A wall probe must sit flat on the inside of a pipe even when its arm isn't quite square to it. This piece links the sprung arm to the probe's holder and lets the holder rock 8.2° each way.

Measure back from the probe's face, and sideways from its axis. The holder's two side plates are 64 mm apart over their webs, with holes for 5 mm pins 16 mm back; outside each web is a pocket 26 wide and 12 deep that ends 7.5 mm beyond the pin. Each side plate is 64 wide, and its heel lies 33 back, with corners of radius 3. The probe's sleeve, 30 across, reaches 45 back, and its lead goes on from there. Two guide ties with M6 ends stand 26 mm either side of the axis, on a line square to the pins, with springs pressing 45 back. Seen from the wall, with the ties left and right, a 6 mm steel pin for a switch sits 26 to the right and 14 up. Dragged over welds, the holder pushes along its pins with 120 N. Twenty a year, in wet pipes.

The pins should lie close to the wall, so that both of the holder's rollers bear, while ties and springs meet the yoke 45 mm back. That makes it a plate with two upright ears. I mill it from solid aluminium 6061-T6, because the ears' holes must line up.

The plate is 65 × 76.4 and 8 thick, with M6 threads for the ties. Its window is 42 × 36. When the holder rocks, the sleeve's tail swings to about 19 mm from the axis, and the window's edge is at 21. The holder's heel meets the plate at 8.2°, which is the stop.

The ears stand 64.4 mm apart, 0.2 clear of each web, and are 20 wide and 6 thick to lie in the pockets. At 120 N on one ear, 21 mm above the plate, the root sees 2,520 / 120 = 21 MPa. The 5 mm pins and the switch pin are pressed in.

CAD program (CadQuery, mm):

```python
"""Yoke. The holder rocks on two pins in its ears, close to the wall, so that both rollers bear.

z = 0 is the plate's back, 45 behind the probe's face, and z points to the wall; x runs through the ties, y along the pins.
"""

import cadquery as cq

PRESS = 0.02
FLOAT_Y = 26
FLAG_AT = (26, 14)
FLAG_D = 6
YOKE_X = (150, 158)
YOKE_HALF = 32.5
YOKE_EAR = (20, 6)
YOKE_WINDOW = (42, 36, 6)
ROCK_X = 179
BRIDGE = (64, 52)
SHOE_WEB = 6
EAR_TIP = 5.5


def length_of(span):
    return span[1] - span[0]


def rounded_plate(width, height, radius, thickness):
    return cq.Workplane("XY").rect(width, height).extrude(thickness).edges("|Z").fillet(radius)


YOKE_INSIDE = BRIDGE[1] / 2 + SHOE_WEB + 0.2

t, (ear_w, ear_t), pivot = length_of(YOKE_X), YOKE_EAR, ROCK_X - YOKE_X[0]

ears = (
    cq.Workplane("XY")
    .pushPoints([(0, s * (YOKE_INSIDE + ear_t / 2)) for s in (-1, 1)])
    .rect(ear_w, ear_t)
    .extrude(pivot + EAR_TIP)
)
pins = (
    cq.Workplane("XZ", origin=(0, 0, pivot))
    .circle((5 - PRESS) / 2)
    .extrude(YOKE_INSIDE + ear_t, both=True)
)

yoke = (
    rounded_plate(2 * YOKE_HALF, 2 * (YOKE_INSIDE + ear_t), 6, t)
    .cut(rounded_plate(*YOKE_WINDOW, t))
    .union(ears)
    .cut(pins)
)
ties = cq.Workplane("XY").pushPoints([(s * FLOAT_Y, 0) for s in (-1, 1)]).circle(6 / 2).extrude(t)  # M6 for the ties
flag = cq.Workplane("XY").center(*FLAG_AT).circle((FLAG_D - PRESS) / 2).extrude(t)

result = yoke.cut(ties).cut(flag)
```
